Please design the lid for the shoulder opening of a robot arm.

The arm is an aluminium casting. The opening is a round bore of 150 mm in a flat machined boss with an outside diameter of 184 mm. Behind it lie the heads of the screws that hold the arm to its gearbox, and a grease nipple. Nothing stands out past the boss's face. The grease itself is sealed further in, so the lid only keeps out welding spatter and dust.

A fitter takes it off each time the joint is greased. It moves with the arm, close to cables that must not snag on it. It is painted like the arm. There is one on each arm, and 40 arms a year.

A flat disc does the job, since nothing stands out of the opening and no grease presses on it. It is laser-cut from 3 mm sheet, which at 40 a year needs no tool. 5052 aluminium resists corrosion and adds little mass to a moving arm: π × 92² × 3 mm³ is about 0.2 kg.

The disc is 184 mm across, the same as the boss, so no edge stands out to catch a cable. It overlaps the 150 mm bore by 17 mm all round.

Four 5.5 mm holes for M5 screws lie on a 168 mm circle, close to the middle of that land. This leaves about 5 mm of sheet outside each hole and 6 mm of land inside it. Four screws are quick to undo for greasing, and hold the rim down evenly. The disc is tumbled to take off the burr before painting, because a hand holds it by the edge.

The model, in OpenSCAD:

```openscad
// Shoulder cover.

$fn = 192;

hub_opening = 150;
hub_cover_t = 3;
hub_cover_screws = 4;
clear_5 = 5.5;  // ISO 273, medium
hub_cover_circle = hub_opening + 18;
eps = 0.01;

// Children on a bolt circle, half a step off the x axis.
module ring(circle, count) {
    for (k = [0 : count - 1])
        rotate([0, 0, 180 / count + 360 * k / count])
            translate([circle / 2, 0, 0])
                children();
}

difference() {
    cylinder(r = hub_opening / 2 + 17, h = hub_cover_t);
    ring(hub_cover_circle, hub_cover_screws)
        translate([0, 0, -eps])
            cylinder(d = clear_5, h = hub_cover_t + 2 * eps);
}
```
